An infrared sensor under the deck of a bench mixer looks up through a slot to see a hand. This part closes the slot and aims the sensor. The same slot appears left and right.

- Slot: 3.8 mm wide with round ends, along 35° of a 24 mm radius arc. Datum: the arc's midpoint, on the flat seat under the deck, which runs 1.6 mm wide round the slot.
- Fitted from below. The deck's skin is 2.6 mm above the seat at its lowest; nothing may stand proud.
- The sensor board lies 6.5 mm below the seat. Emitter and receiver sit 5 mm to each side, set back 0.8 mm on the side away from the arc's centre, and need 2 mm of height.
- Their 940 nm beam and view run straight up and must leave leaning 25 to 30° toward the arc's centre.
- A foam light stop, 4 x 6 mm and 7 mm high, stands between them and must be squeezed by about a quarter.
- Board bosses, 5 mm across, stand 14 mm to each side.
- Red, spill-tight, wiped with water or 70% ethanol.
- 6,000 a year.

The window has to seal a slot and bend light, so I mould both jobs into one piece of red PC that passes 940 nm. The tool is polished, because rough faces would scatter the beam.

Two prisms under the window do the aiming. Their 45° faces turn a vertical ray by 18° inside the PC (index about 1.57), and it leaves the flat top at about 29°. On its way up the ray drifts some 1.7 mm toward the arc's centre, which the sensors' 0.8 mm offset allows for, so it stays inside the slot. The prisms end 2.5 mm above the board.

The upper part is 3.6 mm wide, for 0.1 mm of play each side, and 2.5 mm high, so it stays just under the deck's skin. A 1.2 mm flange laps the seat by 1.4 mm all round for glue. Its flat middle squeezes the foam from 7 to 5.3 mm. The shape is symmetrical, so one mould serves both sides.

The part in CadQuery (millimetres):

```python
"""Window."""

import math

import cadquery as cq

WINDOW_W, WINDOW_R, WINDOW_ARC, WINDOW_TOP, WINDOW_SEAT = 3.8, 24, 35, 77, 74.5
WINDOW_FLANGE = 1.2
EYES, PRISM = [(-5, -0.8), (5, -0.8)], 2.8  # emitter and receiver, each under a prism


def window_plan(grow=0):
    half = WINDOW_W / 2 + grow
    outer, inner = WINDOW_R + half, WINDOW_R - half
    s = math.sin(math.radians(WINDOW_ARC / 2))
    c = math.cos(math.radians(WINDOW_ARC / 2))
    tip_x = WINDOW_R * s + half * c
    tip_y = WINDOW_R - WINDOW_R * c + half * s
    return (
        cq.Workplane("XY")
        .moveTo(-outer * s, WINDOW_R - outer * c)
        .threePointArc((0, -half), (outer * s, WINDOW_R - outer * c))
        .threePointArc((tip_x, tip_y), (inner * s, WINDOW_R - inner * c))
        .threePointArc((0, half), (-inner * s, WINDOW_R - inner * c))
        .threePointArc((-tip_x, tip_y), (-outer * s, WINDOW_R - outer * c))
        .close()
    )


window = window_plan(1.4).extrude(-WINDOW_FLANGE)  # glue flange
window = window.union(window_plan(-0.1).extrude(WINDOW_TOP - WINDOW_SEAT))
for x, y in EYES:
    prism = (
        cq.Workplane("YZ", origin=(x, y - PRISM / 2, -WINDOW_FLANGE))
        .polyline([(0, 0), (PRISM, -PRISM), (PRISM + 0.5, -PRISM), (PRISM + 0.6, 0)])
        .close()
        .extrude(1.8, both=True)
    )
    window = window.union(prism)

result = window
```
